This is the barrel and mounting block of a short air cylinder, 30,000 a year, at most 50 mm square and 45 mm long. Measured from its front face, a front cover of 26.92 mm diameter spans 2.7 to 6.45 mm behind a DIN 472 circlip for a 27 mm bore, and a rear cover of 25.92 mm spans 37.4 to 40.4 mm, with a 0.36 mm chamfer on its outer rim, and must be held for good. Both carry O-rings. Between them runs a 25 mm piston whose seal sweeps from 10.6 to 33 mm; at rest it leaves 0.6 mm of room at either cover, which air must reach from two M5 fittings on one side. Brackets use a 28 mm square, with M6 screws into either end or sunk M4 socket screws right through. Flat switches slide along the outside and sense a magnet in the piston. Test pressure is 1.05 MPa, which loads the rear cover with 557 N.

An extruded 6063-T6 section gives the switch slots and port rib in one go, and aluminium lets the magnet's field through. It is sawn to 41 mm, bored, and honed to 25.03 mm, which hard anodising brings to 25.

The rib stands 22 mm from the axis, so a port 7.5 mm deep stops 1.45 mm short of the front relief. From each port a 1.5 mm drilling, offset towards the cover, opens into the end room. The front one meets a 26.1 mm relief, which the piston seal passes unsqueezed at assembly.

The circlip groove is 28.4 × 1.3 mm, 1.4 mm behind the face. A ramp behind it leads the cover's O-ring past. At the rear a ring punch stakes a lip over the cover: 557 / (π × 26 × 1.0) = 6.8 MPa in shear.

The corner holes are M6 from both ends with a 5 mm core, so M4 screws pass through. Their 8.2 mm counterbores leave 0.95 mm to the nearest slot, and less at the chamfered ends.

The part in CadQuery (millimetres):

```python
"""Body. Front face at z = 0. Until it is staked, the rear seat has a lead-in in place of the lip."""

import cadquery as cq
from math import cos, radians, sin

BORE = 25
LENGTH = 41
EDGE = 0.3
HALF, CORNER, CORNER_R, DIE_R = 20, 2.9, 1.5, 0.4
SLOT_FLOOR, SLOT_END, LIP_END, LIP_T = 17.2, 10, 8.6, 1.3  # twin switch slots in three sides
FIN_TIP, FIN_ROOT = 2.2, 1.7
RIB_H, RIB_TOP_W, RIB_W, RIB_BEVEL = 22, 10, 12.2, 1.6
RIB_ROOT_W, RIB_ROOT_H = 8.4, 15.4
TOP_SLOT_W, TOP_SLOT_TILT, TOP_SLOT_WALL, TOP_LIP = 4.7, 18, 4.5, 9.6
HOLE_SQUARE, CBORE_D = 28, 8.2
CBORE_DEPTH, MOUNT_M, MOUNT_CORE, MOUNT_DEPTH = 5.5, 6, 5, 15
MOUNTS = [(x * HOLE_SQUARE / 2, y * HOLE_SQUARE / 2) for x, y in ((1, 1), (-1, 1), (-1, -1), (1, -1))]
PORT_M, PORT_CORE, PORTS = 5, 4.2, (-9, -36)
PORT_THREAD, PORT_DEPTH = 6, 7.5
FEED_D, FEEDS = 1.5, (PORTS[0] + 1.3, PORTS[1] - 0.9)  # drillings into the rooms at each end of the piston's travel
HONED_D = BORE + 0.03  # 25 H9 once anodised
RELIEF_D, RELIEF_Z, LEAD_IN_L = 26.1, -8.6, 1.3
SEAT_D, MOUTH, CLIP_LAND, CLIP_GROOVE_D, CLIP_GROOVE_W = 27, 0.4, 1.4, 28.4, 1.3
CLIP_T = 1.2
RAMP_D, RAMP_L = 27.8, 0.8  # leads the cover's O-ring out of the circlip's groove
FLANGE_T, END_PLAY = 3.75, 0.1  # the play lets the circlip seat; air then holds the cover against it
CLIP_GROOVE_Z = -CLIP_LAND - CLIP_GROOVE_W
CLIP_Z = -CLIP_LAND - CLIP_T
FLANGE_Z = CLIP_Z - END_PLAY
SHOULDER_Z = FLANGE_Z - FLANGE_T
REAR_SEAT_D, REAR_SEAT_DEPTH, REAR_T = 26, 3.6, 3
STAKE_LIP, STAKE_D, STAKE_W, STAKE_R = 0.4, 28.6, 1, 0.2  # the punch's round-nosed wedge drives the metal inward
STAKE_LIP_H = REAR_SEAT_DEPTH - REAR_T + STAKE_LIP
REAR_Z = REAR_SEAT_DEPTH - LENGTH


def profile_corners():
    """The extrusion's outline as (x, y, radius), with the port rib toward +y."""
    slot = [(FIN_TIP / 2, HALF), (FIN_ROOT / 2, SLOT_FLOOR), (SLOT_END, SLOT_FLOOR),
            (SLOT_END, HALF - LIP_T), (LIP_END, HALF - LIP_T), (LIP_END, HALF)]
    side = [(u, v, DIE_R) for u, v in slot] + [(HALF - CORNER, HALF, CORNER_R)]
    tilt = radians(TOP_SLOT_TILT)
    foot = (RIB_ROOT_W / 2 + TOP_SLOT_W * cos(tilt), RIB_ROOT_H - TOP_SLOT_W * sin(tilt))
    knee = (foot[0] + TOP_SLOT_WALL * sin(tilt), foot[1] + TOP_SLOT_WALL * cos(tilt))
    top = [(TOP_LIP, HALF), knee, foot, (RIB_ROOT_W / 2, RIB_ROOT_H), (RIB_W / 2, RIB_H - RIB_BEVEL), (RIB_TOP_W / 2, RIB_H)]
    right = ([(u, -v, r) for u, v, r in side] + [(v, -u, r) for u, v, r in reversed(side)] + [(v, u, r) for u, v, r in side]
             + [side[-1]] + [(x, y, DIE_R) for x, y in top])
    return right + [(-x, y, r) for x, y, r in reversed(right)]


def make_section():
    corners = profile_corners()
    outline = cq.Wire.makePolygon([cq.Vector(x, y, 0) for x, y, _ in corners], close=True)
    section = cq.Face.makeFromWires(outline)
    for radius in (CORNER_R, DIE_R):
        vertices = section.Vertices()
        section = section.fillet2D(radius, [
            min(vertices, key=lambda v: (v.Center() - cq.Vector(x, y, 0)).Length)
            for x, y, r in corners if r == radius
        ])
    return section


staked = True

body = cq.Workplane(obj=cq.Solid.extrudeLinear(make_section(), cq.Vector(0, 0, -LENGTH)))
body = body.faces("|Z").edges().chamfer(EDGE)

seat, rear = SEAT_D / 2, REAR_SEAT_D / 2
lip = [(rear - STAKE_LIP, -LENGTH), (rear - STAKE_LIP, REAR_Z - REAR_T)] if staked else [(rear + EDGE, -LENGTH)]
bore = (
    cq.Workplane("XZ")
    .polyline([
        (0, 0), (0, -LENGTH), *lip, (rear, STAKE_LIP_H - LENGTH), (rear, REAR_Z), (HONED_D / 2, REAR_Z),
        (HONED_D / 2, RELIEF_Z - LEAD_IN_L), (RELIEF_D / 2, RELIEF_Z), (RELIEF_D / 2, SHOULDER_Z), (seat, SHOULDER_Z),
        (seat, CLIP_GROOVE_Z - RAMP_L), (RAMP_D / 2, CLIP_GROOVE_Z), (CLIP_GROOVE_D / 2, CLIP_GROOVE_Z),
        (CLIP_GROOVE_D / 2, -CLIP_LAND), (seat, -CLIP_LAND), (seat, -MOUTH), (seat + MOUTH, 0),
    ])
    .close()
    .revolve(360, (0, 0, 0), (0, 1, 0))
)
body = body.cut(bore)
if staked:
    wedge = (
        cq.Workplane("XZ")
        .polyline([(STAKE_D / 2 - STAKE_W, -LENGTH), (STAKE_D / 2, -LENGTH), (STAKE_D / 2, STAKE_LIP_H - LENGTH)])
        .close()
        .revolve(360, (0, 0, 0), (0, 1, 0))
        .edges(">Z")
        .fillet(STAKE_R)
    )
    body = body.cut(wedge)

for end in (cq.Workplane("XY"), cq.Workplane("YX", origin=(0, 0, -LENGTH))):
    body = (
        body.copyWorkplane(end)
        .pushPoints(MOUNTS)
        .cskHole(CBORE_D, CBORE_D + 2 * EDGE, 90, CBORE_DEPTH)
        .pushPoints(MOUNTS)
        .hole(MOUNT_M, MOUNT_DEPTH)
    )
body = body.copyWorkplane(cq.Workplane("XY")).pushPoints(MOUNTS).hole(MOUNT_CORE, LENGTH)

body = (
    body.copyWorkplane(cq.Workplane("ZX", origin=(0, RIB_H, 0)))
    .pushPoints([(z, 0) for z in PORTS])
    .cskHole(PORT_M, PORT_M + 2 * EDGE, 90, PORT_THREAD)
    .pushPoints([(z, 0) for z in PORTS])
    .hole(PORT_CORE, PORT_DEPTH)
    .pushPoints([(z, 0) for z in FEEDS])
    .hole(FEED_D, RIB_H)
)

result = body
```
